Inside a wheel drive, the thin steel cup of a strain wave gear is screwed to an aluminium end cap. A piece is needed under the screw heads, inside the cup.

- The cup's boss is 32 mm across and 4.3 mm thick, with a 16 mm H7 bore. Beyond the boss the cup's floor flexes and must not be touched.
- A 0.2 mm friction shim lies between boss and cap.
- The cap has a 16 mm H7 recess, 3.5 mm deep, in line with the boss. Nothing else centres the cup.
- Eight M3 screws on a 24 mm circle go into the cap.
- Peak torque is 52.5 N m, to be carried by friction.
- From the boss's inner face, 12 mm are free before a turning screw head.
- Greased, sealed space.
- 12 pieces a year.

Two jobs fall to this piece: spreading the screws' pressure and centring the cup. One turned part in C45 steel does both.

Without friction each screw would take 52.5 / 0.012 / 8 = 550 N in shear, so the clamping must be even. A 2 mm disc presses on the whole boss. It is 32 mm across, like the boss, and so leaves the flexing floor free. Eight 3.4 mm holes pass the screws. Disc and heads together stand 5 mm into the 12 mm of room.

A 15.99 mm spigot rises 7 mm from the disc. It goes through the boss and shim, 4.5 mm together, and 2.5 mm into the cap's recess, which is deep enough that it can't bottom. Disc and spigot are turned in one setting, so they stay square to each other. A slight taper at the tip helps it in.

The part in CadQuery (millimetres):

```python
"""Output washer."""

import math
import cadquery as cq

CLEAR = {3: 3.4, 4: 4.5, 5: 5.5, 6: 6.6, 8: 9}  # clearance holes, ISO 273 medium
WASHER_T = 2
WASHER_OUTSIDE = [(32, 0), (32, WASHER_T), (15.99, WASHER_T), (15.99, 8.5), (15, 9)]  # its spigot centres the flexspline in the cap
REDUCER_BPCD = 24  # output bolt circle
REDUCER_BN = 8  # output screws


def polar(radius, angle):
    return radius * math.cos(math.radians(angle)), radius * math.sin(math.radians(angle))


def ring_of(radius, count, start=0):
    return [polar(radius, start + 360 * k / count) for k in range(count)]


def half_section(points):
    """The half section of a turned piece, from (diameter, z)."""
    return cq.Workplane("XZ").polyline([(d / 2, z) for d, z in points]).close()


OUTPUT_SCREW_AT = ring_of(REDUCER_BPCD / 2, REDUCER_BN)

washer = half_section([(0, 0), *WASHER_OUTSIDE, (0, WASHER_OUTSIDE[-1][1])]).revolve(360, (0, 0), (0, 1))
screw_holes = (
    cq.Workplane("XY")
    .workplane(offset=-1)
    .pushPoints(OUTPUT_SCREW_AT)
    .circle(CLEAR[3] / 2)
    .extrude(WASHER_OUTSIDE[-1][1] + 2)
)

result = washer.cut(screw_holes)
```
